This housing joins a welding robot's elbow axis J3 to its forearm axis J4. Origin on J3 in the forearm's mid-plane; x forward, y left along J3, z up.

- J3 reducer: flange 133 mm, pilot 113, seat at y = 43 facing left, sixteen M5 on 123 mm.
- J3 motor: face at y = 2 facing right, pilot 95, four M6 on 115 mm.
- J4 runs along x at y = 0, z = 105. Reducer flange 110 mm, pilot 85, seat at x = 104 facing forward, twelve M4 on 102 mm. A 110 mm shaft seal ends flush at x = 146.
- J4 motor: face at x = 56 facing back, pilot 50, four M5 on 70 mm, centre at y = −27.8, z = 153.1. It drives a 68.6 mm wheel on J4, at x = 74 to 86, in grease.
- A 3.2 kg wire feeder hangs from four M6, 18 mm round x = −90, z = 0, on the y = 2 plane.
- J3 stop buffer: 32 mm, on one M10 at x = 99, z = 51, seat at y = 62 facing left.
- Cables come in from the front by a 22 mm hole along x at y = 34, z = 165. The forearm's go on through J4 in a sleeve, which turns in the rear wall in a 6804 bearing and a 20 × 32 × 5 seal.
- A 3 mm front plate, a conduit elbow and a conduit guard are held to the front, x = 146, by fourteen M4.

J3 peaks at 612 N m. The shoulder lifts this part, so weight counts. 300 a year.

Two crossed drives, a gear room and a feeder lug in one light piece call for a casting. At 300 a year a sand pattern pays and a die does not, so it is sand-cast in A356 and machined on its seats.

Round J3 it is a barrel of 148 mm, which leaves about 6 mm of wall outside the reducer's flange. Sixteen screws share 612 N m at 620 N each, in threads 13 mm deep.

Toward the forearm it widens to a rounded front, 170 mm wide and 178 mm high, so the 110 mm seal bore keeps 30 mm at each side. Behind the J4 seat a 76 mm room gives the wheel 3.7 mm all round. The motor's pilot bore opens into it, and so fixes the gears' centre distance in this one part.

The mould parts across J3 at y = 22, and the walls lean 1.2° away from it. A single core forms the J4 bore. The feeder's lug is cast on behind the barrel, its face in plane with the J3 motor's.

CAD program (CadQuery, mm):

```python
"""Elbow housing."""

import math
import cadquery as cq


class Holes:
    def __init__(self, way, level, spots, d, depth, kind="clear", head=None):  # head: counterbore (d, depth)
        self.way, self.level, self.spots = way, level, spots
        self.d, self.depth, self.kind, self.head = d, depth, kind, head


class Pocket:
    def __init__(self, way, level, depth, corners):  # corners: (u, v, radius)
        self.way, self.level, self.depth, self.corners = way, level, depth, corners


WAYS = {"+X": (1, 0, 0), "-X": (-1, 0, 0), "+Y": (0, 1, 0), "-Y": (0, -1, 0), "+Z": (0, 0, 1), "-Z": (0, 0, -1)}
PITCH = {3: 0.5, 4: 0.7, 5: 0.8, 6: 1, 8: 1.25, 10: 1.5, 12: 1.75, 16: 2}


def polar(r, angles, at=(0, 0)):
    return [(at[0] + r * math.cos(math.radians(a)), at[1] + r * math.sin(math.radians(a))) for a in angles]


def ring(count, pcd, start=0, at=(0, 0)):
    return polar(pcd / 2, [start + 360 * k / count for k in range(count)], at)


def grid(us, vs):
    return [(u, v) for u in us for v in vs]


def oblong(u0, u1, v0, v1, r=0):
    return [(u0, v0, r), (u1, v0, r), (u1, v1, r), (u0, v1, r)]


def slot(u0, u1, v, wide):
    return oblong(u0, u1, v - wide / 2, v + wide / 2, wide / 2 - 0.1)


ELBOW_UP = 105
J4_AT = (0, ELBOW_UP)
CENTRE = [(0, 0)]
DRAFT = 1.2
STOCK = 3
PAD_H = 2.5
LEAD_IN = 0.6
ZERO_KEY = 5
ZERO_DEEP = 3
SERVO_100 = {"pilot": 95, "pcd": 115}
SERVO_60 = {"pilot": 50, "pcd": 70}
RV_25 = {"d": 133, "pilot": 113, "front": 21, "flange": 19, "pcd": 123}
WAVE_25 = {"d": 110, "pilot": 85, "front": 16, "flange": 22, "pcd": 102}  # hollow type
THIN_CORD_ROOM = 1.15
BUFFER = {"d": 32, "screw": 10}
J3_FACE = 83
ELBOW_PART, ELBOW_REAR, ELBOW_FRONT, ELBOW_SIDE, EAR_FACE, GROMMET_FACE = 22, 56, 146, 63, -112, 54
J3_BARREL_R = 74
J3_MOTOR_FACE = 2
J3_BARREL_FACE = 68
J4_FACE = 142
ELBOW_ROWS = [(52, -68, 58, 56, 194, 26), (95, -74, 61, 36, 193, 36), (132, -85, 85, 13, 191, 60), (151, -85, 85, 13, 191, 60)]
ELBOW_WEB = [(-12.2854, 25.6726, 0), (36, -64, 0), (142, 14, 8), (120, 150, 0), (62, 188, 14)]
ELBOW_CHIN = [(52, 6, 50, -50, 30, 10), (90, -14, 58, -26, 60, 16), (140, -48, 50, 13, 70, 22)]
ELBOW_EAR = oblong(104, 142, 48, 128, 8)
CHIN_PAD = (115, -7), -52, oblong(-15, 15, -12, 32, 10)  # cast on a wall: (x, z), where the wall looks, and (along it, y, radius)
FEEDER_LUG, FEEDER_LUG_TOP = [(-56, -36, 0), (-56, 36, 0), (-109, 29, 9), (-109, -29, 9)], 30  # behind the J3 barrel
LUG_MIDDLE, LUG_SCREW_R, LUG_SCREW_ANGLES = -90, 18, (65, 115, 245, 295)
ELBOW_POCKET = [(78, -20, 6), (118, 12, 8), (96, 42, 8), (62, 50, 6)]
MODULE = 1.25
HELIX = 19
PINION_TEETH = 34
WHEEL_TEETH = 50
FACE_MODULE = MODULE / math.cos(math.radians(HELIX))
SLEEVE_BEARING, SLEEVE_BEARING_X = (20, 32, 7), 62.5  # 6804, beside the rear seal
J4_MOTOR_ANGLE = 120
J4_MOTOR_AT = polar(FACE_MODULE * (PINION_TEETH + WHEEL_TEETH) / 2, [J4_MOTOR_ANGLE], J4_AT)[0]
J3_SEAT = J3_FACE - RV_25["front"] - RV_25["flange"]
J4_SEAT = J4_FACE - WAVE_25["front"] - WAVE_25["flange"]
CABLE_WAY = (34, 165)
J3_BUFFER_AT = (99, 51)
ELBOW_CLIP_AT = (34, ELBOW_UP)
CLIP_REACH = 12
ELBOW_CUTS = {
    "rear face": Pocket("-X", ELBOW_REAR - 6, 6, oblong(-82, 18.5, 78, 208, 11)),
    "barrel face": Holes("+Y", J3_BARREL_FACE + 4, CENTRE, 2 * J3_BARREL_R + 2, 4, "room"),
    "case room": Holes("+Y", J3_BARREL_FACE, CENTRE, RV_25["d"] + 2, J3_BARREL_FACE - J3_SEAT, "room"),
    "case seat": Holes("+Y", J3_SEAT, CENTRE, RV_25["pilot"], 24, "seat"),
    "case screws": Holes("+Y", J3_SEAT, ring(16, RV_25["pcd"], 11.25), 5, 13, "tap"),
    "J3 motor face": Holes("-Y", J3_MOTOR_FACE - 8, CENTRE, 134, 8, "room"),
    "J3 motor seat": Holes("-Y", J3_MOTOR_FACE, CENTRE, SERVO_100["pilot"], 18, "seat"),
    "J3 motor screws": Holes("-Y", J3_MOTOR_FACE, ring(4, SERVO_100["pcd"], 45), 6, 12, "tap"),
    "buffer face": Holes("+Y", ELBOW_SIDE + 13, [J3_BUFFER_AT], BUFFER["d"] + 4, 14, "room"),
    "buffer screw": Holes("+Y", ELBOW_SIDE - 1, [J3_BUFFER_AT], BUFFER["screw"], 23, "tap"),
    "zero slot": Pocket("+Y", J3_BARREL_FACE, ZERO_DEEP, slot(J3_BARREL_R - 10, J3_BARREL_R + 4, 0, ZERO_KEY)),
    "seal seat": Holes("+X", ELBOW_FRONT, [J4_AT], WAVE_25["d"], ELBOW_FRONT - J4_SEAT, "seat"),
    "J4 seat": Holes("+X", J4_SEAT, [J4_AT], WAVE_25["pilot"], 12, "seat"),
    "gear room": Holes("+X", J4_SEAT - 12, [J4_AT], 76, 24, "room"),
    "J4 screws": Holes("+X", J4_SEAT, ring(12, WAVE_25["pcd"], 15, J4_AT), 4, 10, "tap"),
    "cable way": Holes("+X", ELBOW_FRONT, [CABLE_WAY], 22, 104),
    "plate screws": Holes("+X", ELBOW_FRONT, polar(78, (100, 140, 180, 220, 255, 290, 325), J4_AT) + polar(63, (200, 250, 305), J4_AT), 4, 9, "tap"),
    "guard screws": Holes("+X", ELBOW_FRONT, grid((72,), (96, 120)), 4, 11, "tap"),
    "fitting screws": Holes("+X", ELBOW_FRONT, polar(26, (-90, 150), CABLE_WAY)[1:] + [(52, 136)], 4, 11, "tap"),
    "J4 motor seat": Holes("-X", ELBOW_REAR, [J4_MOTOR_AT], SERVO_60["pilot"], 32, "seat"),
    "J4 O-ring room": Holes("-X", ELBOW_REAR, [J4_MOTOR_AT], SERVO_60["pilot"] + 3.8, THIN_CORD_ROOM, "room"),
    "J4 motor screws": Holes("-X", ELBOW_REAR, ring(4, SERVO_60["pcd"], 45, J4_MOTOR_AT), 5, 8, "tap"),  # they stop short of the gear room
    "grommet face": Holes("-X", GROMMET_FACE - 10, [CABLE_WAY], 30, 10, "room"),
    "sleeve seal seat": Holes("-X", ELBOW_REAR, [J4_AT], 32, 5, "seat"),
    "sleeve bearing seat": Holes("+X", J4_SEAT - 36, [J4_AT], SLEEVE_BEARING[1] - 0.02, J4_SEAT - 36 - SLEEVE_BEARING_X, "seat"),  # N7
    "sleeve way": Holes("-X", ELBOW_REAR + 5, [J4_AT], 28, 3, "room"),
    "J4 grease ports": Holes("-X", ELBOW_REAR, grid((-27,), (92, 110)), 8, 12, "tap through"),
    "J3 grease port": Holes("-X", FEEDER_LUG[-1][0], [(ELBOW_PART - 2, 0)], 8, 56, "port", (14, 3)),
    "lug face": Pocket("-Y", J3_MOTOR_FACE - 4, 4, oblong(-120, -50, -44, 44, 11)),
    "lug screws": Holes("-Y", J3_MOTOR_FACE, polar(LUG_SCREW_R, LUG_SCREW_ANGLES, (LUG_MIDDLE, 0)), 6, 17, "tap"),
    "ear screws": Holes("-Y", EAR_FACE, grid((114, 132), (84, 116)), 6, 15, "tap"),
    "clip face": Holes("-Y", ELBOW_PART - 4, [(ELBOW_CLIP_AT[0], ELBOW_UP - 6)], 26, 2, "room"),
    "clip screw": Holes("-Y", ELBOW_PART - 2, [(ELBOW_CLIP_AT[0], ELBOW_UP - CLIP_REACH)], 4, 8, "tap"),
}


def spot(way, level, u=0, v=0):
    return {"X": (level, u, v), "Y": (u, level, v), "Z": (u, v, level)}[way[1]]


def on(way, level=0, at=(0, 0)):
    """The place on a face, with z out of it."""
    return cq.Location(cq.Plane(spot(way, level, *at), WAYS["+Y" if way[1] == "X" else "+X"], WAYS[way]))


def arcs(corners):
    """Start, middle, end and radius of each rounded corner of a polygon."""
    points, found = [cq.Vector(c[0], c[1], 0) for c in corners], []
    for k, (p, corner) in enumerate(zip(points, corners)):
        r = corner[2] if len(corner) > 2 else 0
        if not r:
            found.append((p, p, p, 0))
            continue
        a, b = (points[k - 1] - p).normalized(), (points[(k + 1) % len(points)] - p).normalized()
        half = math.acos(a.dot(b)) / 2
        reach = r / math.tan(half)
        found.append((p + a * reach, p + (a + b).normalized() * (r / math.sin(half) - r), p + b * reach, r))
    return found


def outline(way, level, corners):
    """The closed wire of a polygon with rounded corners, on a plane across that way."""
    bends = arcs(corners)
    plane = {"X": "YZ", "Y": "XZ", "Z": "XY"}[way[1]]
    wire = cq.Workplane(plane, origin=spot(way, level)).moveTo(bends[0][0].x, bends[0][0].y)
    for (_, middle, b, r), following in zip(bends, bends[1:] + bends[:1]):
        if r:
            wire = wire.threePointArc(middle, b)
        wire = wire.lineTo(following[0].x, following[0].y)
    return wire.close()


def prism(way, level, corners, height, taper=0):
    """A polygon with rounded corners, extruded that way."""
    side = 1 if way in ("+X", "-Y", "+Z") else -1  # the XZ plane looks to -Y
    return outline(way, level, corners).extrude(side * height, taper=taper)


def spun(profile):
    """The solid of a closed (diameter, level) profile about z."""
    return outline("-Y", 0, [(d / 2, *rest) for d, *rest in profile]).revolve(360, (0, 0), (0, 1)).val()


def filled(profile):
    return spun([(0, profile[0][1]), *profile, (0, profile[-1][1])])


def drilled(row):
    """Diameter and depth of the drill that goes before the tap, and the depth of the finished size."""
    if row.kind in ("tap", "port"):
        core = 6.8 if row.d == 8 else row.d - PITCH[row.d]
        if row.kind == "port":
            return core, row.depth, row.head[1] + 11
        return core, row.depth + 2 * PITCH[row.d], row.depth
    return row.d, row.depth, row.depth


def hole_form(row):
    core, bottom, sized = drilled(row)
    if row.head:
        profile = [(row.head[0], 0), (row.head[0], -row.head[1]), (row.d, -row.head[1])]
    else:
        profile = [(row.d + 2 * LEAD_IN, 0), (row.d, -LEAD_IN)] if row.kind == "seat" else [(row.d, 0)]
    if bottom > sized:
        return spun([(0, 0), *profile, (row.d, -sized), (core, -sized), (core, -bottom), (0, -bottom - core / 2 * math.tan(math.radians(20)))])
    return filled([*profile, (row.d, -sized)])


def machine(body, cuts):
    """Cuts the pockets, seats and holes of a table from the body."""
    for row in cuts.values():
        if isinstance(row, Pocket):
            body = body.cut(prism(row.way, row.level, row.corners, -row.depth))
        else:
            form = hole_form(row)
            body = body.cut(cq.Workplane().newObject([form.moved(on(row.way, row.level, at)) for at in row.spots]))
    return body


def drafted(y0, y1, z0, z1, r, part):
    """A rounded section that is highest at the parting and leans in to both sides."""
    low, high = (abs(y - part) * math.tan(math.radians(DRAFT)) for y in (y0, y1))
    return [(part, z0, 0), (y1, z0 + high, r), (y1, z1 - high, r), (part, z1, 0), (y0, z1 - low, r), (y0, z0 + low, r)]


def leaning(body, level, part):
    """Gives draft to a rear end face that crosses the parting."""
    lean = 120 * math.tan(math.radians(DRAFT))
    keep = [(level, part), (level + lean, part - 120), (level + 120, part - 120), (level + 120, part + 120), (level + lean, part + 120)]
    return body.intersect(cq.Workplane("XY").polyline(keep).close().extrude(220))


def row_at(rows, x):
    """The row at x, on curves through the given rows that never overshoot them."""
    rates = [[(q - p) / (b[0] - a[0]) for p, q in zip(a, b)] for a, b in zip(rows, rows[1:])]
    slopes = [rates[0], *([2 * p * q / (p + q) if p * q > 0 else 0 for p, q in zip(a, b)] for a, b in zip(rates, rates[1:])), rates[-1]]
    k = min(sum(row[0] <= x for row in rows), len(rows) - 1) - 1
    h = rows[k + 1][0] - rows[k][0]
    t = (x - rows[k][0]) / h
    return [(1 + 2 * t) * (1 - t) ** 2 * a + t * (1 - t) ** 2 * h * p + t * t * (3 - 2 * t) * b + t * t * (t - 1) * h * q
            for a, b, p, q in zip(rows[k], rows[k + 1], slopes[k], slopes[k + 1])]


def lofted(rows, part, step):
    """A loft through sections at even steps along x."""
    start, length = rows[0][0], rows[-1][0] - rows[0][0]
    count = round(length / step)
    xs = [start + length * k / count for k in range(count + 1)]
    return cq.Workplane(obj=cq.Solid.makeLoft([outline("+X", x, drafted(*row_at(rows, x)[1:], part)).val() for x in xs]))


def cast_bore(d, part):
    """A hole about z that leaves stock, and draws to both sides of the parting."""
    return filled([(d - 2 * STOCK + 3, part - 100), (d - 2 * STOCK - 3, part), (d - 2 * STOCK + 3, part + 100)])


def raised(wall, at, angle, corners):
    """A pad that follows its wall, and so has its draft."""
    place = cq.Location((at[0], 0, at[1]), (0, 1, 0), 90 - angle)
    x, z = polar(PAD_H, [angle])[0]
    block = prism("+Z", -8, corners, 16).val().moved(place)
    return wall.translate((x, 0, z)).intersect(cq.Workplane(obj=block))


def elbow_skin():
    skin = prism("+Y", ELBOW_PART, ELBOW_WEB, ELBOW_SIDE - ELBOW_PART, DRAFT).faces(">Y").edges().fillet(6)
    skin = skin.union(prism("-Y", ELBOW_PART, ELBOW_WEB, 3, DRAFT))
    barrel = filled([(2 * J3_BARREL_R - 18, J3_MOTOR_FACE - STOCK), (2 * J3_BARREL_R, ELBOW_PART), (2 * J3_BARREL_R - 2, J3_BARREL_FACE + STOCK, 3)])
    skin = skin.union(cq.Workplane(obj=barrel.moved(on("+Y"))))
    skin = skin.union(leaning(lofted(ELBOW_ROWS, ELBOW_PART, 9), ELBOW_ROWS[0][0] + 0.5, ELBOW_PART))
    chin = lofted(ELBOW_CHIN, ELBOW_PART, 22)
    skin = skin.union(chin.union(raised(chin, *CHIN_PAD)))
    skin = skin.union(prism("-Y", -40, ELBOW_EAR, STOCK - EAR_FACE - 40, DRAFT))
    skin = skin.union(prism("+Y", ELBOW_PART, FEEDER_LUG, FEEDER_LUG_TOP - ELBOW_PART, DRAFT))
    skin = skin.union(prism("-Y", ELBOW_PART, FEEDER_LUG, ELBOW_PART - J3_MOTOR_FACE + STOCK, DRAFT))
    skin = skin.cut(cq.Workplane(obj=cast_bore(SERVO_100["pilot"], ELBOW_PART).moved(on("+Y"))))
    return skin.cut(prism("-Y", ELBOW_PART - 1, ELBOW_POCKET, 110, -2))


# the front and the ear are faced off
faced = cq.Workplane("XY", origin=(-150, EAR_FACE, -150)).box(150 + ELBOW_FRONT, 300, 400, centered=False)
elbow = machine(elbow_skin().intersect(faced), ELBOW_CUTS)

result = elbow
```
